This cross frame holds the front of an underwater vehicle together. Positions are across and up from the pressure hull's axis, in mm.

- Hull: 130 across, on a 2 mm rubber liner. The frame takes its upper half; a lower clamp pulls up with M5 screws at ±77. A 3 mm pin at the top, 2 ahead of mid-plane, locates the hull.
- Side plates: inner faces at ±102, M5 screws at heights 87 and 147.
- Deck: underside at 252, with M4 screws at ±28 and M3 at 0. The frame reaches it through a slot 69.6 x 10.6 in a roof 2.5 thick, right under the deck.
- Nose standoffs: M5 at (±31, 121) and (±33, 166).
- Anode: M4 at (76, 23).
- Cables with 13 mm plugs pass fore and aft above the hull.
- Load: 100 N fore and aft at rails 56 below the axis; 300 N down.
- Sea water; 150 a year.

All the neighbours meet in one plane, so one flat plate can serve them all. It is 10 mm thick: the deck's slot allows no more, and the M5 threads in its edges need it. It is laser-cut from 6061-T6, drilled in a jig, tumbled and anodised, with the anode's thread masked, since the film would insulate the zinc.

The seat has a radius of 67 mm, hull plus liner, and stops 0.5 mm above the axis, so that the clamp closes on the rubber and not on metal. Above it an 8 mm band remains, then a wide opening for the cables. A 14 mm bar carries the lower standoffs, and a second opening and a window in the tower save weight.

The legs beside the cables are the narrowest place between the rails and the side plates, 11 x 10 mm. They lie about 109 mm above the rails, so 100 N gives each 5.5 N m, or 30 MPa. The 300 N adds 1.4 MPa.

The tower narrows to 68 mm, which clears the slot by 0.8 mm a side. The top 4 mm of its flanks stand upright, to keep that gap through the whole roof. Flanks that lean right up to the deck, by 14 in 45, leave only 0.02 mm a side at the slot's lower edge, 2.5 mm down; that is less than a laser cut can hold, and the tower would jam.

The model, in FreeCAD:

```python
"""Front saddle. x points to starboard, y up from 93 below the hull's axis, and z aft from the plate's mid-plane."""

import math
import FreeCAD as App
import Part
from FreeCAD import Vector

SIDES = (-1, 1)  # port, starboard
DECK_Z = 345
HANDLE_SPAN = 120
SADDLE_SCREW_Y = 28
PLATE_Y = 108
PLATE_T = 6
PLATE_Z = (160, 268)
FRAME_T = 10
SADDLE_X = (-154, HANDLE_SPAN / 2)
SHOULDER_TOP = 276
SADDLE_SCREW_Z = (180, 240)
SADDLE_BAR = 14
STANDOFFS = [(side * y, z) for y, z in ((31, 214), (33, 259)) for side in SIDES]
HULL_Z = 93
HULL_R = 65
LINER_T = 2
FRAME_ANODE_AT = (76, 116)
HULL_PIN_X = -156
RAIL_Y = 77


class Via(tuple):
    """A point that an arc between its two neighbours passes through."""


COARSE = {3: 0.5, 4: 0.7, 5: 0.8}
X, Y, Z = Vector(1, 0, 0), Vector(0, 1, 0), Vector(0, 0, 1)


def outline(points):
    """A face through corners (x, y). A third number rounds the corner."""
    path = []
    for k, point in enumerate(points):
        here = Vector(point[0], point[1], 0)
        if len(point) == 2:
            path.append((here, isinstance(point, Via)))
            continue
        before, after = points[k - 1], points[(k + 1) % len(points)]
        back = (Vector(before[0], before[1], 0) - here).normalize()
        on = (Vector(after[0], after[1], 0) - here).normalize()
        half = back.getAngle(on) / 2
        leg = point[2] / math.tan(half)
        crown = here + (back + on).normalize() * (point[2] * (1 / math.sin(half) - 1))
        path += [(here + back * leg, False), (crown, True), (here + on * leg, False)]
    edges = []
    for k, (at, via) in enumerate(path):
        (after, arc), beyond = path[(k + 1) % len(path)], path[(k + 2) % len(path)][0]
        if not via and (after - at).Length > 1e-6:
            edges.append((Part.Arc(at, after, beyond) if arc else Part.LineSegment(at, after)).toShape())
    return Part.Face(Part.Wire(edges))


def half_section(*points):
    """The half section (r, z) of a piece that is turned about z."""
    corners = [Vector(r, 0, z) for r, z in points]
    return Part.Face(Part.makePolygon(corners + corners[:1]))


def both_halves(points):
    """The corners of a symmetric outline, from those of its right half."""
    return [*points, *((-p[0], *p[1:]) for p in reversed(points) if p[0] != 0)]


def window(x0, x1, y0, y1, r):
    return [(x0, y0, r), (x1, y0, r), (x1, y1, r), (x0, y1, r)]


def hole(at, along, d, depth, **more):
    """A drilled hole; more: ream, or tap and tap_depth."""
    return dict(at=Vector(*at), along=along, d=d, depth=depth, **more)


def tapped(at, along, size, length):
    """A tapped hole with that length of full thread, drilled two pitches deeper."""
    step = COARSE[size]
    return hole(at, along, round(size - step + 0.01, 1), round(length + 2 * step, 1), tap=size, tap_depth=length)


def reamed(at, along, d, depth):
    return hole(at, along, round(d - 0.2, 1), depth, ream=d)


def drills(holes):
    """What the holes take away; threads are plain, at their major diameter."""
    cutters = []
    for h in holes:
        r, depth = h.get("ream", h["d"]) / 2, h["depth"]
        mouth = [(r, -2)]
        if "tap" in h:
            mouth = [(h["tap"] / 2, -2), (h["tap"] / 2, h["tap_depth"]), (r, h["tap_depth"])]
        profile = half_section((0, -2), *mouth, (r, depth), (0, depth + 0.6 * r))
        cutter = profile.revolve(Vector(0, 0, 0), Z, 360)
        cutter.Placement = App.Placement(h["at"], App.Rotation(Z, h["along"]))
        cutters.append(cutter)
    return cutters


FRAME_HALF, SEAT_R, LEG_Y, CLAMP_GAP = PLATE_Y - PLATE_T, HULL_R + LINER_T, RAIL_Y + 8, 0.5
TOWER = [(FRAME_HALF, SHOULDER_TOP, 3), (50, SHOULDER_TOP, 5), (48, 300), (34, DECK_Z - 4), (34, DECK_Z, 1)]  # upright at the top, where it passes the roof's slot
TOWER_WINDOW, WINDOW_HALF, WINDOW_TOP = both_halves([(36, SHOULDER_TOP - 4, 5), (26, 324, 5)]), 84, 252


def slab(edge, thickness):
    """An outline extruded evenly about z = 0."""
    return outline(edge).translated(Z * (-thickness / 2)).extrude(Z * thickness)


def plate(edge, windows, thickness, holes):
    """A flat piece about z = 0, cut to its outline and drilled."""
    part = slab(edge, thickness)
    for opening in windows:
        part = part.cut(slab(opening, 2 * thickness))
    for cutter in drills(holes):
        part = part.cut(cutter)
    return part.removeSplitter()


def saddle_holes(deck_screws):
    return [*(tapped((side * FRAME_HALF, z, 0), X * -side, 5, 11.5) for side in SIDES for z in SADDLE_SCREW_Z),
            *(tapped((side * RAIL_Y, HULL_Z + CLAMP_GAP, 0), Y, 5, 17.5) for side in SIDES),
            *(tapped((y, DECK_Z, 0), Y * -1, size, 11) for y, size in deck_screws)]


FRONT_SADDLE_HOLES = [*saddle_holes([(-SADDLE_SCREW_Y, 4), (0, 3), (SADDLE_SCREW_Y, 4)]), *(tapped((*at, -FRAME_T / 2), Z, 5, FRAME_T + 2) for at in STANDOFFS),
                      reamed((0, HULL_Z + SEAT_R, HULL_PIN_X - SADDLE_X[0]), Y, 2.98, 10), tapped((*FRAME_ANODE_AT, -FRAME_T / 2), Z, 4, FRAME_T + 2)]


def saddle(holes, way_top, windows):
    """Sits on the hull, spaces the side plates and carries the deck; the cables pass beside the hull."""
    foot = math.sqrt(SEAT_R ** 2 - CLAMP_GAP ** 2)
    edge = both_halves([Via((0, HULL_Z + SEAT_R)), (foot, HULL_Z + CLAMP_GAP), (LEG_Y, HULL_Z + CLAMP_GAP), (LEG_Y, 146, 5), (FRAME_HALF, PLATE_Z[0] + 2, 3), *TOWER])
    cable_way = both_halves([Via((0, HULL_Z + SEAT_R + 8)), (62, 135.2), (74, 135.2, 4), (74, 152, 5), (WINDOW_HALF, 166, 5), (WINDOW_HALF, way_top, 5)])
    return plate(edge, [cable_way, *windows], FRAME_T, holes)


bar = STANDOFFS[0][1]

result = saddle(FRONT_SADDLE_HOLES, bar - SADDLE_BAR / 2, [window(-WINDOW_HALF, WINDOW_HALF, bar + SADDLE_BAR / 2, WINDOW_TOP, 6), TOWER_WINDOW])
Part.show(result)
```
